- The bottom of a humanoid's torso: it holds the waist motor and carries everything above.
- Datum: the motor's front face, on its vertical axis; heights upward. X forward, Y left.
- Motor: 118 mm across, 85 mm high, output downward through a 66 mm hub. Six M5 on a 108 mm circle, two of them on the X axis.
- The pelvis turns underneath, with its top face at height -7. An 8 mm stop pin on it, at 40 mm radius, reaches up to height -1 and swings 137° each way from straight ahead.
- Side plates at Y ±100: M5 at X ±58, height 73.
- Front and back plates lie at X ±70.
- A shelf at height 90: M3 at X ±62, Y ±92.
- Two nuts, 7.9 mm across, reach in through the back at Y ±56, height 79.
- Up to 220 N m about any axis. Weight counts.
- 50 a year.

The motor has to hang inside and pass its torque to the side plates, so I make an open box, 140 x 200 x 96 mm, milled from one block of 6061. Folded sheet would need separate corner blocks for the screws.

The floor is 7 mm thick with a 1 mm recess that centres the motor, which leaves 6 mm under the six countersunk M5. Tilting by 220 N m pulls the most loaded screw with about 4 x 220 / (6 x 0.108) = 1.4 kN. On each side of the motor a pocket thins the floor to 3 mm.

The walls are only 2.5 mm, because the load goes through the corners. There I leave solid posts: each takes an M5 from the side and an M3 from the shelf. Twisting by 220 N m puts about 480 N on each M5. Tilting forward or back is worse, with 220 / (4 x 0.058) = 950 N on each, but that is only 67 MPa of shear on the 14.2 mm² of an M5.

The output's opening is widened into a slot whose ends stop the pelvis pin. Two 9 mm holes clear the nuts, and the lower outside edge is rounded to 8 mm.

The model, in build123d:

```python
"""Waist tub. The bottom of the torso; the waist unit hangs in it with its output downward.
Z counts from the hips' pitch axis: the motor's front face, the brief's datum, lies at Z = 196."""

import math
from dataclasses import dataclass
from build123d import *

def grid(xs, ys):
    return [(x, y) for x in xs for y in ys]


def both(*values):
    return [side * value for value in values for side in (1, -1)]


PILOT_PLAY = 0.1
OVERHUNG_PRESS = {7: 0.04, 8: 0.05, 10: 0.05, 16: 0.06}  # by the size of its seat, for a pin that stands out of light metal; it goes into the warmed piece
GAP = 0.5
CLEARANCE = {2: 2.4, 2.5: 2.9, 3: 3.4, 4: 4.5, 5: 5.5, 6: 6.6, 8: 9}  # ISO 273 medium
COUNTERSINK = 2.24  # ISO 10642, times d
RING_TEETH = 81
SUN_TEETH = 21
PLANET_TEETH = 30
CROSSED_WIDTH = 8
FAST_WIDTH = 6
PIN_HEAD = 0.8
THIN_WASHER = 0.5
END_PLAY = 0.1
SHIELD_WEB = 1.5
SHIELD_RIM = 3
TUBE_WALL = 0.5
SEAT_CORNER = 1.5
SUN_WASHER, SUN_SINK, RING_SINK = 1, 0.8, 0.3  # the slow sun ends short in its spline, which centres the rear washer; the threaded rings lie under the front face


@dataclass(frozen=True)
class Unit:
    """One size of joint unit. Z is its axis, 0 the housing's front face if its bearing is a slim one, and the output looks toward +Z."""
    size: str
    build: str  # names the pieces that the knee has of its own
    front: str  # names housing and output carrier
    rings: str  # names the ring gear, and the output bearing with its rings and seal
    stage: str  # names the pieces of the fast stage
    fast_sun: int
    planets: int  # of the slow stage
    motor_peak: float
    phase_wire: tuple  # AWG, lasting amps
    outside: float
    core: float
    module: float
    slow_width: float
    fast_hub: float  # on each side of a fast planet's teeth
    carrier_thick: float
    ring_outside: float
    crossed: tuple  # the output bearing: name, bore, width
    nut_thick: float
    plate: float  # of the link that carries the unit
    hub: float
    pilot: float
    slow_pin: tuple  # journal, seat, length of the seat, bore of the planet
    fast_pin: tuple
    hollow: float  # the bore of the slow sun
    shank: float
    wall: float
    stator: tuple  # outside, bore, stack, end winding
    rotor_bore: float
    code_wheel: tuple  # bore, outside
    ball: tuple  # name, bore, outside, width
    mount: tuple  # thread, radius
    output: tuple  # thread, radius
    cap_screw: tuple  # thread, radius
    pegs: tuple  # dowels in the housing's rear face: diameter, length, depth, angles
    stop: tuple  # the end stop's pin: diameter, length, radius
    board: float
    lead_slot: tuple  # radius of the leads, length of their slot, its half width
    leads: tuple  # pitch and size of the driver's holes for the phases
    window: tuple  # for the incoming plugs: wide, off centre
    boot: tuple  # closes the window: reach from the axis, and middle, width and height of each slot for a plug or lead
    cap_deep: float  # from the driver's seat
    gap_pad: tuple  # under the driver's bridges: long, wide, from the axis
    socket_in: float  # from the axis to the mouth of the socket at the rim
    socket_out: float
    grams: tuple  # stator, rotor, crossed rollers, output encoder magnet
    case: str = ""  # names housing, end shield and cap where the unit has a case of its own

    overhung = property(lambda u: u.crossed[2] > CROSSED_WIDTH)
    bearing_bore = property(lambda u: u.crossed[1])
    bearing_outside = property(lambda u: u.bearing_bore + 2 * u.crossed[2])
    fast_planet = property(lambda u: (RING_TEETH - u.fast_sun) // 2)
    slow_orbit = property(lambda u: u.module * (SUN_TEETH + PLANET_TEETH) / 2)
    fast_orbit = property(lambda u: u.module * (u.fast_sun + u.fast_planet) / 2)
    slow_press = property(lambda u: OVERHUNG_PRESS[u.slow_pin[1]])
    fast_long = property(lambda u: FAST_WIDTH + 2 * u.fast_hub)
    ratio = property(lambda u: (1 + RING_TEETH / SUN_TEETH) * (1 + RING_TEETH / u.fast_sun))
    tube = property(lambda u: u.hollow - 2 * GAP)
    passage = property(lambda u: max(u.tube - 2 * TUBE_WALL, 6.5))
    sun_washer = property(lambda u: (u.hollow, math.floor(2 * u.module * (SUN_TEETH - 1.6)) / 2, SUN_WASHER))
    board_circle = property(lambda u: u.board / 2 - 3.5)
    board_flat = property(lambda u: u.lead_slot[0] + 2.5)
    stop_seat = property(lambda u: u.stop[0])
    z_front = property(lambda u: u.crossed[2] - CROSSED_WIDTH)
    z_plate = property(lambda u: u.z_front + u.plate)
    z_output = property(lambda u: u.z_plate + 1)
    z_rings = property(lambda u: u.z_front - RING_SINK)
    z_nut = property(lambda u: u.z_front - u.nut_thick)
    z_bearing = property(lambda u: u.z_nut - u.crossed[2])
    z_carrier = property(lambda u: u.z_bearing - 2)
    z_gears = property(lambda u: u.z_carrier - THIN_WASHER - END_PLAY)
    z_slow = property(lambda u: u.z_gears - u.slow_width)
    z_middle = property(lambda u: u.z_carrier - planet_room(u.slow_width) - u.carrier_thick)
    z_ring = property(lambda u: u.z_bearing if u.overhung else u.z_gears)
    z_sun = property(lambda u: u.z_middle + SUN_SINK)
    z_pinion = property(lambda u: u.z_sun - SUN_WASHER - END_PLAY)
    z_fast = property(lambda u: u.z_middle - THIN_WASHER - END_PLAY - u.fast_hub - FAST_WIDTH)
    z_hub = property(lambda u: u.z_fast - GAP)
    z_floor = property(lambda u: u.z_middle - planet_room(u.fast_long))
    z_wall = property(lambda u: u.z_floor - u.wall)
    z_stack = property(lambda u: u.z_wall - 1 - u.stator[3] - u.stator[2])
    z_shield = property(lambda u: u.z_stack - u.stator[3] - 1)
    z_front_ball = property(lambda u: u.z_wall + 1 - u.ball[3])
    z_rear_ball = property(lambda u: u.z_shield + 4.5)
    z_shank = property(lambda u: u.z_rear_ball + u.ball[3])
    z_rear = property(lambda u: u.z_shield - SHIELD_WEB)
    z_flange = property(lambda u: u.z_rear - SHIELD_WEB)
    z_board = property(lambda u: u.z_rear - SHIELD_RIM)
    z_brim = property(lambda u: u.z_board - 2)
    z_cap = property(lambda u: u.z_board - u.cap_deep)


def journal_for(width):
    """The length of a pin that carries a thrust washer and a hub of this width."""
    return THIN_WASHER + width + 2 * END_PLAY


def planet_room(width):
    return round(journal_for(width) + PIN_HEAD + GAP, 3)


LEG = Unit("Leg", "Leg", "Leg", "Leg", "Hip", fast_sun=21, planets=3, motor_peak=10, phase_wire=(14, 24), outside=118, core=107, module=1, slow_width=10, fast_hub=1, carrier_thick=6,
           ring_outside=89, crossed=("RA8008", 80, 8), nut_thick=4, plate=6, hub=66, pilot=20, slow_pin=(12, 10, 12, 15), fast_pin=(8, 7, 6, 11), hollow=13, shank=18, wall=2.5,
           stator=(102, 80, 16, 2.5), rotor_bore=72, code_wheel=(17, 50), ball=("6805", 25, 37, 7), mount=(5, 54), output=(6, 26), cap_screw=(3, 55),
           pegs=(2.5, 6, 4.5, (0,)), stop=(8, 14, 40), board=96, lead_slot=(42.5, 22, 3.5), leads=(4.6, 2.2), window=(28, -4),
           boot=(53, (0, 15.5, 9), (-13, 2, 4)), cap_deep=13, gap_pad=(40, 7, 32), socket_in=42, socket_out=25, grams=(350, 100, 110, 1.8))
SHOULDER_TILT = 25
RANGE = {"waist": (-135, 135), "hip yaw": (-25, 25), "hip roll": (-25, 25), "hip pitch": (-180, 145), "knee": (-15, 117), "ankle": (-50, 30),
         "shoulder pitch": (-164, 164), "shoulder roll": (-19, 178), "shoulder yaw": (-74, 255), "elbow": (-72, 150)}
OVERRUN = 2  # from the end of a range to its stop
WAIST_FACE = 189
ARM_ROLL_PLUG = 160
TORSO_DEEP = 140
TORSO_WIDE = 200
PLATE = 3
TUB_TOP = 286
TUB_WALL = 2.5
TUB_CORNER = 10
TUB_POST = 19
TUB_EDGE = 8
TUB_POCKET = [(52, 56, 11), (41, 82, 11), (-41, 82, 11), (-52, 56, 11), (0, 0, -64)]  # in its floor, on each side of the unit
SHELF_SCREWS = grid(both(62), both(92))
SIDE_SCREWS = grid(both(58), (269,))
PACK = (150, 80, 190)
PACK_HALF = 56
PACK_TAB = 14


def polar(radius, angle, centre=(0, 0)):
    return (centre[0] + radius * math.cos(math.radians(angle)), centre[1] + radius * math.sin(math.radians(angle)))


def shifted(points, by):
    return [(x + by[0], y + by[1]) for x, y in points]


def bolt_circle(radius, count=6, first=30, centre=(0, 0)):
    return [polar(radius, first + k * 360 / count, centre) for k in range(count)]


def facing(origin, normal, x_dir=(1, 0, 0)):
    return Plane(origin, x_dir=x_dir, z_dir=normal)


def outline(corners, plane=Plane.XY):
    """A sketch through (x, y) or (x, y, corner radius)."""
    with BuildSketch() as sketch:
        with BuildLine():
            Polyline(*[c[:2] for c in corners], close=True)
        make_face()
        for x, y, radius in (c for c in corners if len(c) > 2):
            fillet(sketch.vertices().sort_by_distance((x, y, 0))[0], radius)
    face = sketch.face()
    return plane * (face if face.normal_at().Z > 0 else -face)


def pad(plane, width, height, radius=0.0, at=(0, 0)):
    with BuildSketch(plane) as sketch:
        with Locations(at):
            RectangleRounded(width, height, radius) if radius else Rectangle(width, height)
    return sketch.sketch


def belt(circles, plane=Plane.XY):
    """The outline that runs anticlockwise round (x, y, radius) circles on their tangents; a negative radius is a hollow."""
    tangents = []
    for (x0, y0, r0), (x1, y1, r1) in zip(circles, circles[1:] + circles[:1]):
        angle = math.degrees(math.atan2(y1 - y0, x1 - x0) - math.acos((r0 - r1) / math.hypot(x1 - x0, y1 - y0)))
        tangents.append((Vector(polar(r0, angle, (x0, y0))), Vector(polar(r1, angle, (x1, y1)))))
    with BuildSketch() as sketch:
        with BuildLine():
            for (start, end), (onward, _) in zip(tangents, tangents[1:] + tangents[:1]):
                Line(start, end)
                TangentArc(end, onward, tangent=end - start)
        make_face()
    return plane * sketch.face()


def spots(plane, points):
    """Places on a face, with Z out of the metal: for holes, and for the screws that go into them."""
    return [plane.location * Pos(*p) for p in points]


def drill(places, diameter, depth):
    with Locations(*places):
        Cylinder(diameter / 2, depth, align=(Align.CENTER, Align.CENTER, Align.MAX), mode=Mode.SUBTRACT)


def countersunk(places, thread, depth, over=0.2):
    drill(places, CLEARANCE[thread], depth)
    head = COUNTERSINK * thread
    with Locations(*[p * Pos(0, 0, over) for p in places]):
        Cone(thread / 2, head / 2 + over, (head - thread) / 2 + over, align=(Align.CENTER, Align.CENTER, Align.MAX), mode=Mode.SUBTRACT)


UP = (0, 0, 1)
DOWN = (0, 0, -1)


def level(z):
    return Plane.XY.offset(z)


def mount_spots(u, z):
    return spots(level(z), bolt_circle(u.mount[1]))


X = (1, 0, 0)
Y = (0, 1, 0)


def seat(origin, out, window):
    return facing(origin, out, window).location


def on_side(y, points, side=1):
    """Places on a face that looks along +Y, or with side -1 along -Y; points are (x, z)."""
    return [seat((x, y, z), (0, side, 0), X) for x, z in points]


def on_front(x, points, side=1):
    """Places on a face that looks along +X, or with side -1 along -X; points are (y, z)."""
    return [seat((x, y, z), (side, 0, 0), (0, side, 0)) for y, z in points]


def within(place, places):
    return [place * p for p in places]


def unit_seat(u, place, depth, stop=None):
    """The recess that centres a housing, the opening for its output, and the holes for its six screws. Where a leg hangs on it, its corner is round."""
    radius, corner = u.outside / 2 + PILOT_PLAY, [SEAT_CORNER] if u.overhung else []
    recess = outline([(0, u.z_front), (radius, u.z_front, *corner), (radius, u.z_front - depth), (0, u.z_front - depth)], Plane.XZ)
    revolve(place * recess, Axis.Z.located(place), mode=Mode.SUBTRACT)
    drill([place * Pos(0, 0, u.z_plate)], u.hub + 2, u.plate)
    countersunk(within(place, mount_spots(u, u.z_plate)), u.mount[0], u.plate)
    if stop:
        extrude(stop_slot(u, place * Pos(0, 0, u.z_front), stop), u.plate, Plane(place).z_dir, mode=Mode.SUBTRACT)


def stop_slot(u, place, kind):
    """Widens the opening in a unit's seat as far as the next link's stop pin may swing."""
    (pin, _, radius), (low, high), centre = u.stop, RANGE[kind], STOPS[kind][1]
    half, outer = (high - low) / 2 + OVERRUN + math.degrees(math.asin(pin / 2 / radius)), radius + pin / 2 + 1
    with BuildSketch(Plane(place)) as sketch:
        with BuildLine():
            rim = CenterArc((0, 0), outer, centre - half, 2 * half)
            Polyline(rim @ 1, (0, 0), rim @ 0)
        make_face()
        fillet(sketch.vertices().sort_by_distance((0, 0, 0))[1:], pin / 2 + GAP)
    return sketch.sketch


MIDDLE = {kind: sum(ends) / 2 for kind, ends in RANGE.items()}
STOPS = {"waist": (90, 90), "hip yaw": (180, 90), "hip roll": (90, 180), "hip pitch": (270 - MIDDLE["hip pitch"], 180), "shoulder pitch": (270, 0),
         "shoulder roll": (0, 270 - SHOULDER_TILT - ARM_ROLL_PLUG + MIDDLE["shoulder roll"]), "shoulder yaw": (180 + MIDDLE["shoulder yaw"], 180), "elbow": (0, 270 - MIDDLE["elbow"])}
WAIST_SEAT = seat((0, 0, WAIST_FACE + LEG.z_output), DOWN, Y)
INSIDE = TORSO_DEEP / 2
SHELF_TOP = TUB_TOP + PLATE
PACK_SCREWS = grid((0,), (PACK[2] + PACK_TAB, -PACK_TAB))
PACK_NUTS = [p for y in both(PACK_HALF) for p in shifted(PACK_SCREWS, (y, SHELF_TOP))]

floor = WAIST_FACE + LEG.z_output
x, y = INSIDE - TUB_WALL, TORSO_WIDE / 2 - TUB_WALL
half = [(x, TUB_POST - y), (x, y - TUB_POST), (x - TUB_POST, y), (TUB_POST - x, y)]
with BuildPart() as piece:
    extrude(pad(level(TUB_TOP), TORSO_DEEP, TORSO_WIDE, TUB_CORNER), floor - LEG.plate - TUB_TOP)
    fillet(piece.faces().sort_by(Axis.Z)[0].edges(), TUB_EDGE)
    extrude(outline([(side * a, side * b, 12) for side in (1, -1) for a, b in half], level(floor + 1)), TUB_TOP, UP, mode=Mode.SUBTRACT)
    for side in (1, -1):
        extrude(belt([(side * a, side * b, r) for a, b, r in TUB_POCKET], level(floor + 1)), 4, DOWN, mode=Mode.SUBTRACT)
        drill(on_side(side * TORSO_WIDE / 2, SIDE_SCREWS, side), 5, 11)
    unit_seat(LEG, WAIST_SEAT, 1, "waist")
    drill(spots(level(TUB_TOP), SHELF_SCREWS), 3, 10)
    drill(on_front(-INSIDE, PACK_NUTS[1::2], -1), 9, TUB_WALL + 1)

result = piece.part
```
